This part fixes a padlock device to a circuit breaker's cover, carries its hinge and takes the padlocks. Millimetres, measured down from the hinge axis, sideways from the middle, or out from the cover.

- Hinge pin: diameter 3, axis 3.3 out.
- Cover: 2 to 3.5 thick; holes of 5.2 at 7 and 33 down, keying hole of 3.3 at 15 down. Thread-forming screws, 2.5 by 8, come from behind on 0.8 washers.
- Two flaps: barrels start 10.2 sideways, with 4 free round the axis between them. Shut, their inner edges stand 2.7 sideways and their faces 6.3 out. Below them 1.9 is free over the cover, to 11 sideways.
- Each flap's tongue (2.7 to 4.7 sideways, 12 to 18 down, tip 0.3 out) must catch within 1.5 if the flap slides outward.
- Up to three 4 mm shackles, 10 between legs, lie across the flaps, which may lift 1 there. Pull: 150 N.
- Flame class V-0; 10,000 a year.

The padlock's pull has to reach two small screws through a gap of 5.4 mm between the flaps. I mould the part in flame-retardant PA6-GF30. A 1.8 mm foot carries a fin 4.2 mm thick at its root, which rises into the lug.

The slot is 14.5 by 6 mm with its roof 10.8 mm off the cover: 6.3 for the flap, 4 for the shackle, 0.5 of play. The bar above is 7 mm deep, so 150 N at mid-span gives about 22 MPa, and it passes between the shackle's legs.

Slot and 3.1 mm pin bore run parallel, so two side slides core both. The bosses are 1.6 mm long, shorter than the thinnest cover, so the washers clamp the cover. Their 2.1 mm pilots narrow round the screw's point. An off-centre 3 mm peg prevents reversed fitting. Two windows in the foot catch the tongues after 0.8 mm. The knuckle has a small round flat on its back.

CAD program (CadQuery, mm):

```python
"""Base. The origin is the middle of the hinge axis, 3.3 out from the cover; Y runs down the cover, Z out from it."""

from math import radians, sqrt, tan
import cadquery as cq

LENGTH = 36  # hinge axis to free edge
KNUCKLE_R = 3
SWING_GAP = 0.3  # round the knuckles
WALL = 2
DRAFT, FINE_DRAFT = 1, 0.6  # the finer one on the lug and on core pins
SLOPE, FINE_SLOPE = tan(radians(DRAFT)), tan(radians(FINE_DRAFT))
ROOT_R = 0.5  # in inside corners
SHACKLE_D, SHACKLE_PLAY = 4, 0.5  # between a level flap and the slot's roof
FOOT_W = 20
FOOT_T = 1.8
FOOT_DEPTH = KNUCKLE_R + SWING_GAP  # from the axis to the cover
FOOT_TOP = FOOT_T - FOOT_DEPTH
FIN_T = 4.2
LUG_FROM = 12
LUG_TOP = 14.5
LUG_R = 8
SLOT_L, SLOT_H = 14.5, 6
SLOT_Y = (LUG_FROM + LENGTH) / 2
SLOT_ROOF = KNUCKLE_R + SHACKLE_D + SHACKLE_PLAY
SLOT_Z = SLOT_ROOF - SLOT_H / 2
SPOT_D, SPOT_DEPTH, SPOT_ANGLE = 2, 0.15, 30  # round flat on the back of the knuckle
BOSS_D, BOSS_L = 5, 1.6  # in holes of 5.2; they end inside the cover's wall, so that the washers clamp it
BOSS_FIRST, BOSS_PITCH = 7, 26  # one holds the knuckle down, the other the lug's far leg
BOSSES = [(0, BOSS_FIRST), (0, BOSS_FIRST + BOSS_PITCH)]
BOSS_END = FOOT_DEPTH + BOSS_L
PEG_D, PEG_L, PEG_Y = 3, 3, 15  # in a hole of 3.3: the base seats one way round only
PILOT_D, PILOT_DEPTH = 2.1, 5
PILOT_TIP_D, PILOT_TIP_L = 1, 2  # it narrows round the screw's point, inside the fin
FLAP_IN = 2.7
END_PLAY = 0.2
TONGUE_FROM, TONGUE_TO, TONGUE_PLAY = 12, 18, 0.8  # in a window of the foot: a locked flap can't slide off, even without its clip
BASE_BORE = 3.1  # slip fit, as moulded


def corners(u0, u1, v0, v1):
    return [(u0, v0), (u1, v0), (u1, v1), (u0, v1)]


def drafted_bar(top_w, bottom_w, z0, z1):
    """A bar along the whole length, with sloping sides."""
    return (
        cq.Workplane("XZ")
        .polyline([(-bottom_w / 2, z0), (bottom_w / 2, z0), (top_w / 2, z1), (-top_w / 2, z1)])
        .close()
        .extrude(-LENGTH)
    )


# Foot
base = drafted_bar(FOOT_W, FOOT_W - 2 * FOOT_T * SLOPE, -FOOT_DEPTH, FOOT_TOP)

# Screw bosses and peg, which enter the cover
for places, d, length in (BOSSES, BOSS_D, BOSS_L), ([(0, PEG_Y)], PEG_D, PEG_L):
    for x, y in places:
        base = base.union(
            cq.Solid.makeCone(d / 2 - length * SLOPE, d / 2, length, cq.Vector(x, y, -FOOT_DEPTH - length))
        )

# Fin, rising to the lug
fin = (
    cq.Workplane("YZ")
    .polyline([
        (0, FOOT_TOP), (LENGTH, FOOT_TOP), (LENGTH, 0), (LENGTH - LUG_TOP * SLOPE, LUG_TOP),
        (LUG_FROM + LUG_TOP * SLOPE, LUG_TOP), (LUG_FROM, KNUCKLE_R), (0, KNUCKLE_R),
    ])
    .close()
    .extrude(FIN_T / 2, both=True)
    .edges("|X and >Z").fillet(LUG_R)
    .edges(cq.NearestToPointSelector((0, LUG_FROM, KNUCKLE_R))).fillet(ROOT_R)
    .intersect(drafted_bar(FIN_T - 2 * (LUG_TOP - FOOT_TOP) * FINE_SLOPE, FIN_T, FOOT_TOP, LUG_TOP))
)
base = (
    base.union(fin)
    .edges("|Y")
    .edges(cq.selectors.BoxSelector((-FIN_T, 0, FOOT_TOP - 0.1), (FIN_T, LENGTH, FOOT_TOP + 0.1)))
    .fillet(ROOT_R)
)

# Padlock slot, drafted from the middle both ways
slot = (
    cq.Workplane("YZ", origin=(0, SLOT_Y, SLOT_Z))
    .slot2D(SLOT_L, SLOT_H)
    .extrude(FIN_T, taper=-DRAFT)
    .mirror("YZ", union=True)
)
base = base.cut(slot)

# A window for each flap's tongue
spread = FOOT_T * SLOPE  # at the foot's underside
windows = (
    cq.Workplane("XY", origin=(0, 0, -FOOT_DEPTH))
    .polyline(corners(FLAP_IN - 2 * END_PLAY - spread, FLAP_IN + WALL + TONGUE_PLAY + spread,
                      TONGUE_FROM - TONGUE_PLAY - spread, TONGUE_TO + TONGUE_PLAY + spread))
    .close()
    .extrude(FOOT_DEPTH, taper=DRAFT)
    .edges("not(#Z)").fillet(ROOT_R)
    .mirror("YZ", union=True)
)
base = base.cut(windows)

# Knuckle, webbed to the foot, with the pin's bore and the spot
knuckle = (
    cq.Workplane("YZ")
    .moveTo(KNUCKLE_R, 0)
    .threePointArc((-KNUCKLE_R, 0), (sqrt(KNUCKLE_R**2 - FOOT_TOP**2), FOOT_TOP))
    .lineTo(KNUCKLE_R, FOOT_TOP)
    .close()
    .extrude(FOOT_W / 2, both=True)
)
bore = cq.Workplane("YZ").circle(BASE_BORE / 2).extrude(FOOT_W / 2, both=True)
spot = (
    cq.Workplane("XZ", origin=(0, SPOT_DEPTH - KNUCKLE_R, 0))
    .circle(SPOT_D / 2)
    .extrude(WALL)
    .rotate((0, 0, 0), (1, 0, 0), -SPOT_ANGLE)
)
base = base.union(knuckle).cut(bore).cut(spot)

# Pilot holes
neck_r = PILOT_D / 2 - PILOT_DEPTH * FINE_SLOPE
pilot = (
    cq.Workplane("XZ")
    .polyline([
        (0, 0), (PILOT_D / 2, 0), (neck_r, PILOT_DEPTH),
        (PILOT_TIP_D / 2, PILOT_DEPTH + PILOT_TIP_L), (0, PILOT_DEPTH + PILOT_TIP_L),
    ])
    .close()
    .revolve(360, (0, 0), (0, 1))
)
for x, y in BOSSES:
    base = base.cut(pilot.translate((x, y, -BOSS_END)))

result = base
```
